A patrol robot's battery has to stay put on cobbles, yet come out quickly. This part holds it down. Datum: the floor's upper face, at the battery's centre.

- Battery: 260 mm wide, 100 mm deep, 172 mm high, 5.2 kg. It stands on a 1.9 mm tray whose lips hold it front and back.
- Its sides and top are free; the plugs are on the front.
- A foam pad on top, 3 mm thick when free, should be pressed to 2 mm.
- Floor: M5 threads 152 mm to each side.
- Jolts lift the battery with 100 N.
- Everything is reached from above, through a hatch of 424 by 307 mm, by one person with hand tools.
- Dry, inside the body; 120 needed a year.

Two screws and one piece make the quickest change, so this is a hat-shaped strap over the battery's middle. It is laser-cut from 1.9 mm 5052 sheet and bent.

Inside it is 261 mm wide, which leaves the battery 0.5 mm a side and stops it sliding. The inner top lies 175.9 mm above the floor: tray, battery and 2 mm of pressed foam. The feet therefore pull down flat, and the top, stiffened by two flanges, sets the squeeze.

The strap is 50 mm wide, and 53.8 over its flanges. If the jolt spreads over the top, bending is 100 × 261/8 = 3,260 N mm. On a flat top, with a section of 30 mm³, that would be 108 MPa, against a yield of about 190. That is strong enough, but not stiff: with the legs taken as hinges, the same load would bow the middle up by 5 × 100 × 261³/(384 × 70,000 × 28.6) = 12 mm, and the foam would be pressed to 2 mm only near the legs. So a flange 12 mm high, from the sheet's underside, and 230 mm long is bent up along each long edge. It raises the 28.6 mm⁴ to about 1,340, and the bow falls to 0.25 mm, or about 0.3 with the flat ends by the legs. A soft foam, which pushes back with no more than 100 N, is then pressed to 2 mm at the legs and about 2.3 in the middle. The flanges are bent first, and stop 15 mm short of the legs to leave room for the die that bends those. The feet reach out 28 mm, so that a driver passes beside the battery. The whole strap is 321 mm long and lifts out through the hatch.

The part in OpenSCAD (millimetres):

```openscad
// Battery strap.

$fn = 96;
eps = 0.01;

SHEET = 1.9;
BEND = 2;
CLEAR = 5.5;  // ISO 273 medium hole for M5
BATTERY = [260, 100, 172];
STRAP_W = 50;
STRAP_FOOT = 28;
STRAP_FLANGE = [230, 12];  // length and height of the flanges that stiffen the top
PAD = [3, 2];
NOTCH = [4, 2.5];  // depth and width
SIDES = [-1, 1];

x1 = STRAP_W / 2;
y1 = (BATTERY[0] + 2 * SHEET + 1) / 2;
top = BATTERY[2] + PAD[1] + 2 * SHEET;
f1 = STRAP_FLANGE[0] / 2;
rim = top - SHEET + STRAP_FLANGE[1];
outer = BEND + SHEET;  // outside radius of the bends

function arc(c, r, from, to, n = $fn / 4) =
    [for (i = [0 : n]) let (a = from + (to - from) * i / n) c + r * [cos(a), sin(a)]];

// Half of the hat: foot, leg and top, in y and z
module half_hat() {
    low = [y1 + BEND, SHEET + BEND];
    high = [y1 - outer, top - outer];
    polygon(concat(
        [[y1 + STRAP_FOOT, 0], [y1 + STRAP_FOOT, SHEET]],
        arc(low, BEND, 270, 180),
        arc(high, outer, 0, 90),
        [[-eps, top], [-eps, top - SHEET]],
        arc(high, BEND, 90, 0),
        arc(low, outer, 180, 270)
    ));
}

// Half of the top with its upright flange, in x and z
module half_channel() {
    c = [x1 - BEND, top + BEND];
    polygon(concat(
        [[-eps, top - SHEET]],
        arc(c, outer, 270, 360),
        [[x1 + SHEET, rim], [x1, rim]],
        arc(c, BEND, 360, 270),
        [[-eps, top]]
    ));
}

module both_halves() {
    children();
    mirror([1, 0]) children();
}

module hat() {
    rotate([90, 0, 90])
        linear_extrude(STRAP_W, center = true)
            both_halves() half_hat();
}

module flanged_top() {
    rotate([90, 0, 0])
        linear_extrude(STRAP_FLANGE[0], center = true)
            both_halves() half_channel();
}

difference() {
    union() {
        difference() {
            hat();
            // the top is notched at both ends of its flanges so that the bend doesn't tear
            for (s = SIDES)
                translate([s * x1, 0, top - SHEET / 2])
                    cube([2 * NOTCH[0], 2 * (f1 + NOTCH[1]), SHEET + 2 * eps], center = true);
        }
        flanged_top();
    }
    for (s = SIDES)
        translate([0, s * (BATTERY[0] / 2 + STRAP_FOOT - 6), -1])
            cylinder(d = CLEAR, h = SHEET + 2);
}
```
